This is the frame of a small air gripper, 1,000 a year, measured from the centre of its front face with x rearward and y along the jaw travel. From the front it takes a guide 20.9 mm high and 40.6 mm long, with its back at x 12.2, an 8.7 mm saddle there and two M2 screws at y ±9.8, levers that swing to x 12.6 outside y ±12, and two 3 × 26 mm shafts at x 3, y ±14.5, which must not slide out; behind lie a 12 mm piston working from x 13.2, its 5 mm rod with a 1 mm O-ring and a 6.7 mm bush, and a 14 mm cap with circlip, all at up to 7 bar. The host's M3 screws pass through 31 mm apart or enter the rear 23 mm apart in y, with 2 mm dowels 21 mm apart in z, and air comes through two M3 ports. Each end is closed by a 0.5 mm dust shield, 23.6 mm high, whose lip bends over the front, and by a cover outside it; two M2 screws at x 20.5, z ±6 hold both.

Flat bar in 6061-T6 keeps the frame light and needs no tooling: the cylinder is bored on the lathe, and the rest is milled from rear, front, top and ends. Nickel closes each bore by 0.03 mm, so running bores are cut larger by that much.

A 21 mm slot leaves 3 mm cheeks. The shafts pass through them in 3.2 mm holes and end 0.5 mm below the surface, where a punch from the front pushes metal over them. A boss on the slot's floor centres the guide and holds the rod's seal and bush in a gland open to the front. Pockets 5.5 mm deep clear the levers and save weight.

Each port leads through a 0.5 mm orifice to a 1.5 mm passage drilled from the rear, with a seat for a 2 mm ball in its mouth. At 7 bar the cap pushes on the circlip's groove with 0.7 × 154 = 108 N.

The model, in FreeCAD:

```python
"""Body. Staking follows once the shafts are in; until then their holes are open."""

import math
import FreeCAD as App
import Part
from FreeCAD import Vector

M2 = (2, 0.4)
M3 = (3, 0.5)
M2_MOUTH = 2.3
M3_CLEAR = 3.4
M3_MOUTH = 3.3
DRILL_POINT = 140
LEAD_IN = 0.3
EDGE_BREAK = 0.2
PILOT = 0.2  # a reamed hole is drilled this much under it
PLATING = 0.03  # the body's electroless nickel closes a hole by this much; its threads are tapped oversize for it
STROKE = 4  # of the piston and of each jaw
OVERRUN = 0.1  # the piston goes this much further at each end, so that the jaws keep their stroke through the backlash
BODY_L, BODY_W, BODY_H = 27, 42, 27
BODY_CORNER, BODY_CHAMFER = 0.5, 0.3
MOUTH_H = 24  # between the front edges of the cheeks
NOTCH_W, NOTCH_DEPTH = 6, 1.2  # at both ends of the mouth, for the shields' bends
SLOT_H, SLOT_DEPTH = 21, 12.2
BOSS_X, BOSS_D = 9.4, 8.6  # on the slot's floor: holds the rod's seal and bush, and centres the guide
POCKET_Y, POCKET_H, POCKET_DEPTH, POCKET_R = 11.9, 15, 5.5, 3.5  # in the slot's floor: they clear the levers' eyes and save weight
SHAFT_X = 3
SHAFT_Y = 14.5
SHAFT_CLEAR = 3.2  # the shafts bear in the guide, and pass freely through the cheeks
PUNCH_D, PUNCH_Z = 1.2, 12.85  # a punch in front of each shaft's end stakes the cheek over it
STAKE_X, STAKE_D = 1.2, 1.6  # the metal that it pushes into the hole's mouth
MOUNT_X, MOUNT_Y = 21, 15.5  # through holes for ISO 4762 M3
MOUNT_SEAT_D, MOUNT_SEAT_MOUTH = 6.5, 7.3
MOUNT_SEAT_DEPTH = 3.5
REAR_THREAD_Y, REAR_THREAD_DEPTH, REAR_DRILL_DEPTH = 11.5, 5, 6.5  # M3 in the rear face
REAR_DOWEL_Z, REAR_DOWEL_DEPTH = 10.5, 3.5  # 2 H7 in the rear face
GUIDE_SCREW_Y, GUIDE_THREAD_DEPTH, GUIDE_DRILL_DEPTH = 9.8, 5.5, 6.2  # M2 in the slot's floor
BORE_D, BORE_FLOOR = 12, 13.2
ROD_CLEAR = 5.2
GLAND_D, GLAND_FLOOR = 6.72, 12.5  # open to the front: the rod's O-ring drops in, and is squeezed 12%
CAP_D, CAP_T = 14, 2.6
RELIEF_D, RELIEF_RAMP, RELIEF_L = 12.5, 0.5, 0.2  # lets the piston's O-ring pass the rear crescent
CLIP_GROOVE_D, CLIP_GROOVE_W = 14.6, 1.1  # DIN 472 14 x 1
PORT_X, PORT_Y, PORT_SEAT_D = 24, 7.75, 4.6  # M3 x 0.5 ports, spot-faced flat for the fitting's 4.5 gasket
PORT_SEAT_DEPTH, PORT_THREAD_DEPTH, PORT_DRILL_DEPTH = 0.3, 4, 4.8
ORIFICE_D = 0.5  # under each port: limits the piston's speed where the host has no throttle
PASSAGE_D, PASSAGE_Z = 1.5, 6
CRESCENT_D, CRESCENT_W, CRESCENT_OFF = 10, 0.7, 4.4  # recess from the bore to a passage
BALL_D = 2
BALL_SEAT_D, BALL_SEAT_DEPTH = 1.99, 1.85  # reamed; the ball stops on the passage's rim
PIN_D, PIN_MOUTH = 2, 2.5
SHAFT_L = 26
PISTON_T = 4.3
BUMPER_T = 0.5
PAD_T = 1.5
PAD_SEAT_DEPTH = 1.2
PISTON_X = BORE_FLOOR + OVERRUN + BUMPER_T + PISTON_T / 2  # its middle
CLIP_T = 1
PAD_X = PISTON_X + PISTON_T / 2 + STROKE + OVERRUN
CAP_X = PAD_X + PAD_T - PAD_SEAT_DEPTH
CLIP_X = CAP_X + CAP_T
CLIP_GROOVE_X = CLIP_X + CLIP_T - CLIP_GROOVE_W
CAP_SEAT_X = CLIP_GROOVE_X - CAP_T
RELIEF_X = CAP_SEAT_X - RELIEF_L
DOWEL_SPARE = 0.6  # a dowel's hole is drilled this much deeper than it is reamed
COVER_SCREW_X = 20.5
COVER_SCREW_Z = 6
COVER_THREAD_DEPTH = BODY_W / 2 - MOUNT_Y  # it runs out into the mounting hole
SHIELD_T = 0.5
SIDES = (-1, 1)
FORWARD, BACK, DOWN = Vector(-1, 0, 0), Vector(1, 0, 0), Vector(0, 0, -1)
PASSAGE_ANGLE = math.atan2(PASSAGE_Z, PORT_Y)
CRESCENT_Y, CRESCENT_Z = CRESCENT_OFF * math.cos(PASSAGE_ANGLE), CRESCENT_OFF * math.sin(PASSAGE_ANGLE)
AIR_WAYS = ((-1, RELIEF_X), (1, BORE_FLOOR))  # the port's side, and where its passage ends


def tap_drill(thread):
    return thread[0] - thread[1]


def point_length(d):
    return d / 2 / math.tan(math.radians(DRILL_POINT / 2))


def drilling(origin, inward, *steps, mouth):
    """A blind hole from origin along inward, from (diameter, depth) steps that each end in the drill's point; mouth: its 90 degree chamfer."""
    parts = []
    for d, depth in steps:
        parts.append(Part.makeCylinder(d / 2, depth, origin, inward))
        parts.append(Part.makeCone(d / 2, 0, point_length(d), origin + inward * depth, inward))
    parts.append(countersink(mouth, origin, inward))
    return parts[0].multiFuse(parts[1:])


def countersink(mouth, origin, inward):
    """A 90 degree cone from origin along inward."""
    return Part.makeCone(mouth / 2, 0, mouth / 2, origin, inward)


def rounded_block(length, width, height, radius, origin):
    """A block with rounded edges along X; origin: the middle of its front face."""
    block = Part.makeBox(length, width, height, origin - Vector(0, width / 2, height / 2))
    middle = origin.x + length / 2
    return block.makeFillet(radius, [e for e in block.Edges if abs(e.CenterOfMass.x - middle) < 0.001])


staked = True

top, end = BODY_H / 2, BODY_W / 2
body = rounded_block(BODY_L, BODY_W, BODY_H, BODY_CORNER, Vector(0, 0, 0))
ends = [e for e in body.Edges if abs(e.CenterOfMass.x - BODY_L / 2) > BODY_L / 2 - 0.001]
body = body.makeChamfer(BODY_CHAMFER, ends)

# The seat for the shields' lips, the slot for the guide, and the boss on its floor
for depth, height in ((SHIELD_T, MOUTH_H), (SLOT_DEPTH, SLOT_H)):
    body = body.cut(Part.makeBox(depth, BODY_W, height, Vector(0, -end, -height / 2)))
boss = Part.makeCylinder(BOSS_D / 2, SLOT_DEPTH - BOSS_X, Vector(BOSS_X, 0, 0), BACK)
body = body.fuse(boss).removeSplitter()

# At both ends, a notch for the shield's bend and a pocket in the floor
notch_r = NOTCH_W / 2
notch_z = MOUTH_H / 2 - notch_r
for side in SIDES:
    y = side * end
    a, b = Vector(0, y - notch_r, notch_z), Vector(0, y + notch_r, notch_z)
    c, d = Vector(0, y + notch_r, -notch_z), Vector(0, y - notch_r, -notch_z)
    notch = Part.Wire([
        Part.Arc(a, Vector(0, y, MOUTH_H / 2), b).toShape(),
        Part.LineSegment(b, c).toShape(),
        Part.Arc(c, Vector(0, y, -MOUTH_H / 2), d).toShape(),
        Part.LineSegment(d, a).toShape(),
    ])
    body = body.cut(Part.Face(notch).extrude(BACK * NOTCH_DEPTH))
    body = body.cut(rounded_block(POCKET_DEPTH, BODY_W - 2 * POCKET_Y, POCKET_H, POCKET_R, Vector(SLOT_DEPTH, y, 0)))

# Gland, rod hole, cylinder, cap seat and circlip groove
gland, rod, bore, seat = (GLAND_D + PLATING) / 2, ROD_CLEAR / 2, (BORE_D + PLATING) / 2, CAP_D / 2
profile = [
    (BOSS_X, 0), (BODY_L, 0), (BODY_L, seat + EDGE_BREAK), (BODY_L - 2 * EDGE_BREAK, seat),
    (CLIP_X + CLIP_T, seat), (CLIP_X + CLIP_T, CLIP_GROOVE_D / 2), (CLIP_GROOVE_X, CLIP_GROOVE_D / 2), (CLIP_GROOVE_X - LEAD_IN, seat),
    (CAP_SEAT_X, seat), (CAP_SEAT_X, RELIEF_D / 2), (RELIEF_X, RELIEF_D / 2), (RELIEF_X - RELIEF_RAMP, bore), (BORE_FLOOR, bore),
    (BORE_FLOOR, rod + EDGE_BREAK), (BORE_FLOOR - EDGE_BREAK, rod), (GLAND_FLOOR, rod), (GLAND_FLOOR, gland),
    (BOSS_X + LEAD_IN, gland), (BOSS_X, gland + LEAD_IN), (BOSS_X, 0),
]
outline = Part.makePolygon([Vector(x, -r, 0) for x, r in profile])
body = body.cut(Part.Face(outline).revolve(Vector(0, 0, 0), Vector(1, 0, 0), 360))

# Each port drops through an orifice to a passage, which a ball shuts at the rear and a crescent opens into its chamber
for side, x in AIR_WAYS:
    body = body.cut(Part.makeCylinder(CRESCENT_D / 2, CRESCENT_W, Vector(x + CRESCENT_W, side * CRESCENT_Y, CRESCENT_Z), FORWARD))
    passage = Vector(BODY_L, side * PORT_Y, PASSAGE_Z)
    body = body.cut(drilling(passage, FORWARD, (BALL_D - PILOT, BALL_SEAT_DEPTH), (PASSAGE_D, BODY_L - x - LEAD_IN), mouth=BALL_D + LEAD_IN))
    body = body.cut(Part.makeCylinder(BALL_SEAT_D / 2, BALL_SEAT_DEPTH, passage, FORWARD))
    port = Vector(PORT_X, side * PORT_Y, top)
    body = body.cut(drilling(port, DOWN, (tap_drill(M3), PORT_DRILL_DEPTH), (ORIFICE_D, top - PASSAGE_Z), mouth=M3_MOUTH + 2 * PORT_SEAT_DEPTH))
    body = body.cut(Part.makeCylinder(M3[0] / 2, PORT_THREAD_DEPTH, port, DOWN))
    body = body.cut(Part.makeCylinder(PORT_SEAT_D / 2, PORT_SEAT_DEPTH, port, DOWN))

# Mounting: counterbored holes from the top, threads and dowel holes in the rear face
for side in SIDES:
    mount = Vector(MOUNT_X, side * MOUNT_Y, top)
    body = body.cut(Part.makeCylinder(M3_CLEAR / 2, BODY_H, mount, DOWN))
    body = body.cut(Part.makeCylinder(MOUNT_SEAT_D / 2, MOUNT_SEAT_DEPTH, mount, DOWN))
    body = body.cut(Part.makeCone(MOUNT_SEAT_MOUTH / 2, MOUNT_SEAT_D / 2, (MOUNT_SEAT_MOUTH - MOUNT_SEAT_D) / 2, mount, DOWN))

    thread = Vector(BODY_L, side * REAR_THREAD_Y, 0)
    body = body.cut(drilling(thread, FORWARD, (tap_drill(M3), REAR_DRILL_DEPTH), mouth=M3_MOUTH))
    body = body.cut(Part.makeCylinder(M3[0] / 2, REAR_THREAD_DEPTH, thread, FORWARD))

    dowel = Vector(BODY_L, 0, side * REAR_DOWEL_Z)
    body = body.cut(drilling(dowel, FORWARD, (PIN_D - PILOT, REAR_DOWEL_DEPTH + DOWEL_SPARE), mouth=PIN_MOUTH))
    body = body.cut(Part.makeCylinder((PIN_D + PLATING) / 2, REAR_DOWEL_DEPTH, dowel, FORWARD))

# Threads for the guide
for side in SIDES:
    screw = Vector(SLOT_DEPTH, side * GUIDE_SCREW_Y, 0)
    body = body.cut(drilling(screw, BACK, (tap_drill(M2), GUIDE_DRILL_DEPTH), mouth=M2_MOUTH))
    body = body.cut(Part.makeCylinder(M2[0] / 2, GUIDE_THREAD_DEPTH, screw, BACK))

# Shaft holes through both cheeks, and the punch marks with the metal that they push over the shafts' ends
for side in SIDES:
    shaft = Vector(SHAFT_X, side * SHAFT_Y, top)
    body = body.cut(Part.makeCylinder(SHAFT_CLEAR / 2, BODY_H, shaft, DOWN))
    body = body.cut(countersink(SHAFT_CLEAR + 2 * EDGE_BREAK, shaft, DOWN))
if staked:
    for side in SIDES:
        for z in (top, -SHAFT_L / 2):
            body = body.fuse(Part.makeCylinder(STAKE_D / 2, top - SHAFT_L / 2, Vector(STAKE_X, side * SHAFT_Y, z), DOWN))
    body = body.removeSplitter()
    for side in SIDES:
        for cheek in SIDES:
            body = body.cut(countersink(PUNCH_D, Vector(0, side * SHAFT_Y, cheek * PUNCH_Z), BACK))

# Threads for the end covers
for side in SIDES:
    for row in SIDES:
        screw = Vector(COVER_SCREW_X, side * end, row * COVER_SCREW_Z)
        body = body.cut(Part.makeCylinder(M2[0] / 2, COVER_THREAD_DEPTH, screw, Vector(0, -side, 0)))

result = body.removeSplitter()
Part.show(result)
```
